- Five per robot, 500 a year. In its joint it holds a cable harness still where it leaves the turning tube, so that the plugs aren't twisted.
- It lies between two round circuit boards, 5.5 mm apart. Datum: the joint's axis, on the lower board.
- Three aluminium spacers, 5 mm diameter, stand between the boards on a 43 mm circle at 0, 120 and 240°. The board screws run through them, and only the spacers may carry their force.
- A socket 2 mm high stands on the lower board from 21.5 mm radius outward, at 270°.
- The harness, 2 to 5 mm thick, runs along the axis. A slit rubber grip, 4 mm long and made for a 9 mm bore, is pushed in through a 12 mm hole in the upper board.
- Load: the harness's twist over ±175°, and light pulls.

The shape is a small web with a collar, three eyes and no heavy load. Printing it in PA12 powder needs no tool and no support, and many fit in one build.

The collar has a 9 mm bore for the grip and a 0.8 mm lip below, with a 7 mm opening, that stops it. It is 4.8 mm high, so the grip ends level with its top and below the upper board. Its outside is 11.4 mm.

Three arms, 4 wide and 2 high, take the twist to eyes that slip over the spacers with 0.3 mm of play a side. The eyes are 5.1 mm high, 0.4 less than the spacers, so that the screws clamp metal and the plastic can't creep under them. Both margins allow for powder printing, which holds about ±0.3 mm: with only 0.1 mm in each, an eye could come out 0.2 mm taller than its spacer and take the screw's force, or with a bore 0.1 mm too small to go over it. Now the tallest eye ends 0.1 mm below its spacer's top, and the tightest bore is 5.3 mm. The bores are drawn at 5.6 mm and the outsides at 7.6, which leaves a wall of 1 mm.

A ring 1.4 mm thick ties the eyes together. Its outside is 41 mm, which passes the socket with 1 mm to spare.

The part in FreeCAD (millimetres):

```python
"""Cable bracket. It lies between the two boards, with three eyes round their metal spacers and no screw load on it.
The harness is threaded through its collar; the grip is put round it in the open, and pushed home through the upper board's hole."""

import FreeCAD as App
import Part
from FreeCAD import Vector

GRIP_L = 4
COLLAR_D, COLLAR_WALL, COLLAR_LIP = 9, 1.2, 0.8  # the grip's seat on the fixed side
BOARD_PCD = 43
SPACER_D = 5
SPACER_H = 5.5
BOARD_SCREWS = (0, 120, 240)


def circle(pcd, angles):
    """Places on a bolt circle."""
    out = Vector(pcd / 2, 0, 0)
    turns = [App.Rotation(Vector(0, 0, 1), a) for a in angles]
    return [App.Placement(turn.multVec(out), turn) for turn in turns]


def section(line):
    """Half the cut through a round piece, to be revolved about z."""
    points = [Vector(d / 2, 0, z) for d, z in line]
    return Part.Face(Part.makePolygon(points + points[:1]))


def collar_line():
    """The seat of a cable grip. The grip goes in from above, and stops on the lip."""
    outside, top = COLLAR_D + 2 * COLLAR_WALL, COLLAR_LIP + GRIP_L
    return [(outside, 0), (outside, top), (COLLAR_D + 2 * 0.4, top), (COLLAR_D, top - 0.4),
            (COLLAR_D, COLLAR_LIP), (COLLAR_D - 2, COLLAR_LIP), (COLLAR_D - 2, 0)]


ring = Part.makeCylinder(BOARD_PCD / 2 - 1, 1.4).cut(Part.makeCylinder(BOARD_PCD / 2 - 4, 1.4))

arm = Part.makeBox((BOARD_PCD - COLLAR_D - SPACER_D) / 2, 4, 2, Vector(0, -2, 0))
arms = [arm.transformed(p.toMatrix()) for p in circle(COLLAR_D + COLLAR_WALL, BOARD_SCREWS)]

eye = Part.makeCylinder(SPACER_D / 2 + 1.3, SPACER_H - 0.4)  # powder printing holds 0.3 each way, so an eye stays below its spacer's top
hole = Part.makeCylinder(SPACER_D / 2 + 0.3, SPACER_H + 2, Vector(0, 0, -1))
places = circle(BOARD_PCD, BOARD_SCREWS)
eyes = [eye.transformed(p.toMatrix()) for p in places]
holes = [hole.transformed(p.toMatrix()) for p in places]

collar = section(collar_line()).revolve(Vector(0, 0, 0), Vector(0, 0, 1), 360)

bracket = ring.multiFuse(arms + eyes + [collar]).cut(holes).removeSplitter()

result = bracket
Part.show(result)
```
